- Bottom plate of a reversing gear pump; it also seals the pump to its mounting floor.
- Datum: the drive gear's axis. The idler's lies at x −13.6 mm.
- Gears: module 0.8, 17 teeth, 20 degrees, running on the plate's upper face.
- Journals: 8 mm, in bought bushes 8 × 10 × 8; each carries up to 775 N at 170 bar.
- Floor below: 4.2 mm ports at x −6.8, y ±7, each with a 4.5 × 1 O-ring; M4 screws at x −2.5, y ±14; a 2.5 mm mouth at x −4, y 0, through which the valves below draw oil from the reservoir round the pump and return it. Everything stays inside a 60 mm bore about the datum.
- Two 3 mm dowels at (−8, 13.5) and (10, −7) line up plates and floor.
- Two M4 screws at x −15.5, y ±13 hold the stack together.
- Oil to 170 bar, either port. 300 a year.

The gears slide on this face with hardly any play, so it is cast iron, ground on both sides: it wears well against steel and stays flat.

The plate is 44 mm across and 12 thick. Its centre is set 5.5 mm toward the idler, to surround both gears. The bushes are pressed in from below against a 1 mm lip, which leaves the gear faces an unbroken sealing land. Bush seats, dowel holes and ports are cut in one set-up, since the bushes' spacing sets the mesh.

Meshing teeth trap oil. Two grooves, 2.5 wide and 1 deep, lead it to the ports. The land between them is 2.2 mm, just under the 2.22 mm that one tooth pitch spans there, so trapped oil finds a way out without joining the ports.

A 3 × 3 mm slot underneath drains the journals' ends and joins the floor's 2.5 mm mouth to the reservoir.

The model, in build123d:

```python
"""Pump base."""

import math
from collections import namedtuple
from build123d import *

Cut = namedtuple("Cut", "tool d depth pitch length", defaults=[0, 0])
Holes = namedtuple("Holes", "spots way cuts")  # mouths, the way into the metal, and the cuts from the mouth
PZ = (0, 0, 1)
NZ = (0, 0, -1)
DRILL_POINT, LEAD_ANGLE, SEAT_ANGLE = 118, 30, 12
COARSE = {3: 0.5, 4: 0.7, 5: 0.8, 6: 1, 8: 1.25, 12: 1.75, 14: 2}
CLEAR = {3: 3.4, 4: 4.5, 5: 5.5, 6: 6.6}


def tapped(d, depth, pitch=None, drilled=None):
    pitch = pitch or COARSE[d]
    return [Cut("drill", round(d - pitch + 0.001, 1), drilled or depth + 2 * pitch), Cut("tap", d, depth, pitch)]


def reamed(d, depth):
    return [Cut("drill", round(d - 0.2, 1), depth + 1), Cut("ream", d, depth), Cut("sink", round(d) + 0.6, 0)]


def bored(d, depth, lead=0.5):
    return [Cut("bore", d, depth), Cut("sink", round(d) + 2 * lead, 0)]


def drilled(d, depth):
    return [Cut("drill", d, depth)]


PASSAGE = 4  # oil ways
PUMP_PORT_Z = 7
MODULE = 0.8
TEETH = 17
GEAR_PITCH = MODULE * TEETH
PUMP_MOUNTS = [(-2.5, s * 14) for s in (1, -1)]  # from the drive gear's axis
PUMP_DOWELS = [(-8, 13.5), (10, -7)]
POINT = math.tan(math.radians(90 - DRILL_POINT / 2))  # height of a drill's point for each mm of radius
PUMP_D = 44
PUMP_CENTRE = -5.5
BASE_T = 12
JOURNAL = 8
GEAR_AXES = (0, -GEAR_PITCH)
PUMP_SCREWS = [(-15.5, s * 13) for s in (1, -1)]
PUMP_BUSH, BUSH_LIP = (JOURNAL, 10, 8), 1  # ISO 3547; pressed in from outside against a lip, so that the gears' faces keep their sealing land
PUMP_RING = (4.5, 1)  # round each port
DRAIN_W, DRAIN_H = 3, 3  # joins the journals' ends and the floor's 2.5 mm mouth to the reservoir
MESH_GROOVE, MESH_LAND, MESH_DEPTH = 2.5, 2.2, 1  # two grooves let out the oil that the meshing teeth trap
MESH_PATHS = [[(-GEAR_PITCH / 2, s * y) for y in (PUMP_PORT_Z, (MESH_LAND + MESH_GROOVE) / 2)] for s in (1, -1)]


def plate_holes(t, screws):
    on_top = lambda spots: [(x, y, t) for x, y in spots]
    return {"mounting screws": Holes(on_top(PUMP_MOUNTS), NZ, drilled(CLEAR[4], t + 0.5)), "stack screws": Holes(on_top(PUMP_SCREWS), NZ, screws)}


def dowel_holes(z, way, t, d=3.01):
    return Holes([(x, y, z) for x, y in PUMP_DOWELS], way, reamed(d, t + 1))


def bush_seats(z, way, t):
    return Holes([(x, 0, z) for x in GEAR_AXES], way, bored(PUMP_BUSH[1], t - BUSH_LIP) + drilled(JOURNAL + 0.2, t + 0.5))


BASE_HOLES = {**plate_holes(BASE_T, tapped(4, BASE_T + 1.5)), "bush seats": bush_seats(0, PZ, BASE_T), "dowels": dowel_holes(0, PZ, BASE_T, 2.995),
              "ports": Holes([(-GEAR_PITCH / 2, s * PUMP_PORT_Z, 0) for s in (1, -1)], PZ,
                             [Cut("flat", PUMP_RING[0] + 2 * PUMP_RING[1], 0.75 * PUMP_RING[1]), Cut("drill", PASSAGE, BASE_T + 0.5)])}


def spun(points):
    """A solid of revolution about z from (diameter, z) points."""
    return Solid.revolve(Face(Wire.make_polygon([(d / 2, 0, z) for d, z in points])), 360, Axis.Z)


def cutter(cut):
    if cut.tool == "sink":
        return spun([(0, cut.depth), (cut.d, cut.depth), (0, cut.depth + cut.d / 2)] if cut.d < 10 else
                    [(0, cut.depth), (cut.d, cut.depth), (cut.d - 4, cut.depth + 2), (0, cut.depth + 2)])
    if cut.tool == "lead":
        end = cut.depth + 1.5 / math.tan(math.radians(LEAD_ANGLE))
        return spun([(0, cut.depth), (cut.d, cut.depth), (cut.d - 3, end), (0, end)])
    if cut.tool == "seat":
        knee, end = cut.d - 2 * cut.length * math.tan(math.radians(SEAT_ANGLE)), cut.depth + cut.length
        return spun([(0, cut.depth), (cut.d, cut.depth), (knee, end), (knee - 3, end + 1.5), (0, end + 1.5)])
    tip = POINT * cut.d / 2 if cut.tool == "drill" else 0
    return spun([(0, 0), (cut.d, 0), (cut.d, cut.depth), (0, cut.depth + tip)])


def sink_holes(table):
    """Cuts every hole of a table out of the part that is being built."""
    for holes in table.values():
        first, *more = [cutter(cut) for cut in holes.cuts]
        tool = first.fuse(*more).clean() if more else first
        add([Plane(spot, z_dir=holes.way) * tool for spot in holes.spots], mode=Mode.SUBTRACT)


def post(d, start, end, at=(0, 0), mode=Mode.ADD):
    with Locations((*at, (start + end) / 2)):
        Cylinder(d / 2, end - start, mode=mode)


def slab(x0, x1, y0, y1, z0, z1, mode=Mode.ADD):
    with Locations(((x0 + x1) / 2, (y0 + y1) / 2, (z0 + z1) / 2)):
        Box(x1 - x0, y1 - y0, z1 - z0, mode=mode)


with BuildPart() as base:
    post(PUMP_D, 0, BASE_T, (PUMP_CENTRE, 0))
    slab(-PUMP_D, PUMP_D, -DRAIN_W / 2, DRAIN_W / 2, 0, DRAIN_H, Mode.SUBTRACT)
    with BuildSketch(Plane.XY.offset(BASE_T)):
        for port_end, mesh_end in MESH_PATHS:
            SlotCenterPoint((Vector(port_end) + Vector(mesh_end)) / 2, mesh_end, MESH_GROOVE)
    extrude(amount=-MESH_DEPTH, mode=Mode.SUBTRACT)
    sink_holes(BASE_HOLES)

result = base.part
```
